- A telescopic boom is guided sideways by round nylon pucks in its outer section's wall. This part backs one puck and lets a fitter set the side play as it wears.
- The puck sits in a 40.3 mm hole, its steel-faced back level with the wall's outside. The next hole is 76 mm away, with its own holder.
- Round each hole the wall has four M6 threads at ±22 mm both ways.
- Setting is by an M10 × 20 screw on the puck's centre, locked with a thin nut.
- Side load on one puck: taken as 13 kN, with a heavy pane swung aside.
- Outdoor use, adjusted with spanners. 480 a year.

The screw's thread and the backing can be one square plate. I laser-cut it from S355 and tap the middle M10. At 480 a year that is one cut and one thread, with no milling.

Between the rows of screws, 44 mm apart, the plate works as a short beam: 13 kN × 44 / 4 is 143 N m. At 10 mm thick, less the middle hole, that makes about 160 MPa. Ten millimetres also gives the M10 screw a full diameter of thread.

The sides are 64 mm, which covers the puck's hole and leaves 12 mm to the next holder for a finger or a brush. The four outer holes are 6.6 for M6. I zinc-plate it, because paint would clog the thread that must keep turning.

The part in CadQuery (millimetres):

```python
"""Puck holder."""

import cadquery as cq

STOUT = 10
CLEAR = {3: 3.4, 4: 4.5, 5: 5.5, 6: 6.6, 8: 9, 10: 11, 12: 13.5, 16: 17.5, 20: 22}
HOLDER_SCREW = 22


def make_puck_holder():
    # Its screw sets the side play, and a thin nut locks it
    return (
        cq.Workplane("XY")
        .box(64, 64, STOUT, centered=(True, True, False))
        .edges("|Z")
        .fillet(3)
        .faces(">Z")
        .workplane(origin=(0, 0, STOUT))
        .hole(10)
        .faces(">Z")
        .workplane(origin=(0, 0, STOUT))
        .rarray(2 * HOLDER_SCREW, 2 * HOLDER_SCREW, 2, 2)
        .hole(CLEAR[6])
    )


result = make_puck_holder()
```
